Inside a lift module, a long ball screw turns at up to 3000 rpm and would whirl if left free. This piece steadies it near its lower end.

- Screw: 20 mm outside, 17 mm root. The lower bearing is 280 mm below the piece's middle. The next support above is up to 574 mm away at full speed.
- It sits inside an aluminium extrusion. Measured from the extrusion's front, the screw axis is at 29 mm. The cavity is 64 mm wide from 15 to 47 mm, narrows to 46 mm at 4 mm and to 57 mm at 51 mm, and from 63 mm tapers to 49 mm at its end, 67 mm.
- The side walls are 8 mm thick at 38 mm and can be reached from outside.
- It goes in from the end and runs without oil. Yearly need: 20.

Without a support here the screw would span 854 mm and whirl at about 1.22 × 10⁸ × 17 / 854² = 2840 rpm, below its 3000. With it, the longer span is 574 mm and whirls above 6000 rpm.

The screw's surface runs at 3.1 m/s and there is no oil, so the piece is acetal, which runs dry on steel. The bore is 20.4 mm, with a lead-in at both ends. It is meant to touch the screw only when that starts to bow.

The outline follows the cavity with 0.1 mm to spare on each side at the wide part, so the piece slides in from the end; behind, it is stepped and notched. At 20 mm thick it has room for an M6 thread in each side, 38 mm behind the front and 13.5 mm deep. Screws through the walls hold it, but they don't centre it: the first one tightened can pull it sideways against a wall. With 0.5 mm to spare there it would rub all the time, as the bore has only 0.2 mm to spare round the screw. So the wide part is 63.8 mm, or 0.2 mm less than the cavity measures there; it still slides in, and stands at most 0.1 mm off the axis. It is milled from plate in two set-ups, and the sides are tapped in a jig.

The model, in build123d:

```python
"""Steady."""

import math
from build123d import *

UP = (0, 0, 1)
DOWN = (0, 0, -1)
LEFT = (-1, 0, 0)
RIGHT = (1, 0, 0)
BELOW = (Align.CENTER, Align.CENTER, Align.MAX)
PITCH = {3: 0.5, 4: 0.7, 5: 0.8, 6: 1, 8: 1.25, 10: 1.5, 20: 2.5}
LEAD_IN = 0.5
AXIS_Y = 29
SUPPORT_T, SUPPORT_BORE, SUPPORT_R, SUPPORT_RELIEF = 20, 20.4, 4.5, 0.5
SUPPORT_OUTLINE = [(22.6, 4.5), (31.9, 15.7), (31.9, 44), (24, 52.5), (24, 66.5), (11.5, 66.5), (11.5, 51)]  # right half, 0.1 clear of the extrusion's side wall, which centres it, and 0.5 elsewhere
LINK_X = 24
STEADY_SCREW_Y = 38


def facing(point, way, along=None):
    """The place at point whose z axis points along way."""
    return Plane(origin=point, x_dir=along, z_dir=way).location


def spots(way, level, pattern):
    """Places on the face that looks along way and lies at level; pattern gives the two other coordinates."""
    k = [abs(v) for v in way].index(1)
    return [facing((*p[:k], level, *p[k:]), way) for p in pattern]


def drilled(way, level, pattern, d, depth):
    with Locations(*spots(way, level, pattern)):
        Cylinder(d / 2, depth, align=BELOW, mode=Mode.SUBTRACT)


def tapped(way, level, pattern, size, depth, blind=False):
    drilled(way, level, pattern, size, depth)
    if blind:
        drilled(way, level, pattern, size - PITCH[size], depth + 3 * PITCH[size])


def coned(way, level, pattern, wide, narrow):
    with Locations(*spots(way, level, pattern)):
        Cone(narrow / 2, wide / 2, (wide - narrow) / 2, align=BELOW, mode=Mode.SUBTRACT)


def seat(way, level, pattern, d, depth):
    """A reamed or bored fit with its lead-in."""
    drilled(way, level, pattern, d, depth)
    coned(way, level, pattern, d + 2 * LEAD_IN, d)


def side_holes(level, pattern, feature, *sizes):
    """The same holes in the left and the right face."""
    for way in (LEFT, RIGHT):
        feature(way, way[0] * level, pattern, *sizes)


def support_blank():
    """The outline is that of the module's travelling supports, but wider between the side walls: their rail and links need the notch, the step and the left side's 0.5 mm set-back."""
    left = [(SUPPORT_RELIEF * (x == LINK_X) - x, y) for x, y in reversed(SUPPORT_OUTLINE)]
    with BuildSketch() as outline:
        with BuildLine():
            Polyline(*SUPPORT_OUTLINE, *left, close=True)
        make_face()
        hollows = (SUPPORT_OUTLINE[3], SUPPORT_OUTLINE[6], left[0], left[3])
        fillet([v for v in outline.vertices() if any(math.dist((v.X, v.Y), p) < 0.01 for p in hollows)], SUPPORT_R)
    extrude(outline.sketch, amount=SUPPORT_T, dir=UP)
    seat(UP, SUPPORT_T, [(0, AXIS_Y)], SUPPORT_BORE, SUPPORT_T)
    coned(DOWN, 0, [(0, AXIS_Y)], SUPPORT_BORE + 2 * LEAD_IN, SUPPORT_BORE)


with BuildPart() as steady:
    support_blank()
    side_holes(SUPPORT_OUTLINE[1][0], [(STEADY_SCREW_Y, SUPPORT_T / 2)], tapped, 6, 13.5, True)

result = steady.part
```
